Outer wall of the flat case that holds two belt drives at each end of a mine-clearing head. Twenty a year. Coordinates (rearward, up), mm, one datum.

- Flail belt: radius 152 at (-1258, 543), motor pulley 78 at (-47, 681).
- Tiller belt: radius 181 at (40, -25), motor pulley 78 at (140, 688). Jack screws reach 158 from the motors' axes, forward at the flail's and down at the tiller's.
- Belts, pulleys and motor bolts must be reachable from outside.
- The case's rim is a welded strip with outer corners (-1445, 386), (-1445, 595), (-1362, 731), (198, 814), (348, 670), (400, 101), (412, -31), (348, -141), (118, -251), (-130, -202), (-245, -100), (-290, 108).
- M20 bolts at (-1487, 472), (-675, 122), (-377, 19), (469, 440) carry a skid and a guard; the skid loads this wall with up to 50 kN.
- Front cover's M10 screws: (-1246, 720), (-921, 729), (-593, 742), (-458, 620), (-1433, 515).
- Blast, stones.

Blast and stones ask for armour, so the wall is 12 mm wear plate, laser-cut in one piece.

Two openings give access, and not one, so that a bridge of about 225 stays between them and ties the upper and lower edge together. The front one has a radius of 162 round the flail pulley, which leaves 10 to the belt, and narrows to 112. The rear one takes in the tiller pulley with 7 to spare, both motor pulleys and their jack screws.

Most of the outline stands about 10 outside the rim, which gives a ledge for the outer weld. All four M20 bolts lie beyond the rim, so the plate grows ears there.

If one bolt had to pass on all 50 kN, it would bear with 50,000 / (20 x 12) = 208 MPa, which wear plate takes easily.

The front cover's five M10 threads are tapped into the plate itself.

The part in OpenSCAD (millimetres):

```openscad
// Box side.

$fn = 192;

BOX_T = 12;  // the wall's thickness
CLEAR_20 = 22;  // clearance hole for M20
FLAIL = [-1258, 543];
TILLER = [40, -25];
SKID_BOLTS = [[-1487, 472], [-675, 122], [-377, 19]];
TIE_BOLT = [469, 440];
BOX_REAR = [[121, -261], [358, -149], [429, -35]];
BOX_BELLY = [[-1515, 484, 20], [-1480, 375], [-779, 206], [-700, 75, 45], [-625, 95, 30], [-593, 153], [-420, 112], [-430, -10, 40], [-262, -108], [-138, -212]];
FLAIL_OPENING = [[FLAIL.x, FLAIL.y, 162], [-590, 610, 112]];
FLAIL_COVER_BOLTS = [[-1246, 720], [-921, 729], [-593, 742], [-458, 620], [-1433, 515]];
BELT_P = 14;
MOTOR_TEETH = 32;
FLAIL_TEETH = 67;
TILLER_TEETH = 80;
FLAIL_BELT = 3136;
TILLER_BELT = 2240;
BELT_ANGLES = [6.5, 82];  // from each rotor to its motor

function polar(r, degrees, centre = [0, 0]) = centre + r * [cos(degrees), sin(degrees)];

function unit(v) = v / norm(v);

function xy(c) = [c.x, c.y];

// The arc of radius r that rounds corner p between its neighbours a and b.
function fillet(a, p, b, r, steps = 32) =
    let (
        u = unit(a - p),
        v = unit(b - p),
        half = acos(u * v) / 2,
        centre = p + unit(u + v) * r / sin(half),
        from = p + u * r / tan(half) - centre,
        start = atan2(from.y, from.x),
        turn = sign(cross(-u, v)) * (180 - 2 * half)
    )
    [for (i = [0:steps]) polar(r, start + turn * i / steps, centre)];

// A polygon; a third number rounds that corner.
module outline(corners) {
    n = len(corners);
    polygon([
        for (i = [0:n - 1])
            let (c = corners[i])
            each len(c) > 2
                ? fillet(xy(corners[(i + n - 1) % n]), xy(c), xy(corners[(i + 1) % n]), c[2])
                : [c]
    ]);
}

// The outline that is drawn tight round circles [x, y, r].
module around(circles) {
    hull()
        for (c = circles)
            translate(xy(c)) circle(c[2]);
}

module holes(places, diameter) {
    for (p = places)
        translate(p) circle(d = diameter);
}

function pitch_radius(count) = count * BELT_P / 2 / PI;

// Length of a belt round two pulleys at this distance.
function belt_length(distance, r0, r1) =
    let (dr = r0 - r1)
    2 * sqrt(distance * distance - dr * dr) + PI * (r0 + r1) + 2 * dr * asin(dr / distance) * PI / 180;

// The distance between two pulleys at which a belt of this length is tight.
function tight_distance(length, r0, r1, low, high) =
    let (distance = (low + high) / 2)
    high - low <= 0.001 ? low
    : belt_length(distance, r0, r1) < length ? tight_distance(length, r0, r1, distance, high)
    : tight_distance(length, r0, r1, low, distance);

// A rotor's motor, which is pushed away until a belt of this length is tight.
function tightened(rotor, count, degrees, length) =
    polar(tight_distance(length, pitch_radius(count), pitch_radius(MOTOR_TEETH), length / 4, length / 2), degrees, rotor);

FLAIL_MOTOR = tightened(FLAIL, FLAIL_TEETH, BELT_ANGLES[0], FLAIL_BELT);
TILLER_MOTOR = tightened(TILLER, TILLER_TEETH, BELT_ANGLES[1], TILLER_BELT);
DRIVE_OPENING = [[0, 0, 192], [TILLER.x, TILLER.y, 188], [TILLER_MOTOR.x + 50, TILLER_MOTOR.y + 50, 45], [-170, FLAIL_MOTOR.y, 86]];  // behind the tiller guard: both motors' pulleys, bolts and jack screws lie open in it

top = [[388, 395], [505, 400, 36], [505, 480, 36], [378, 485], [359, 676], [204, 823], [-1370, 741], [-1438, 617]];

linear_extrude(BOX_T)
    difference() {
        outline(concat(BOX_BELLY, BOX_REAR, top));
        around(FLAIL_OPENING);
        around(DRIVE_OPENING);
        holes(FLAIL_COVER_BOLTS, 10);
        holes(concat(SKID_BOLTS, [TIE_BOLT]), CLEAR_20);
    }
```
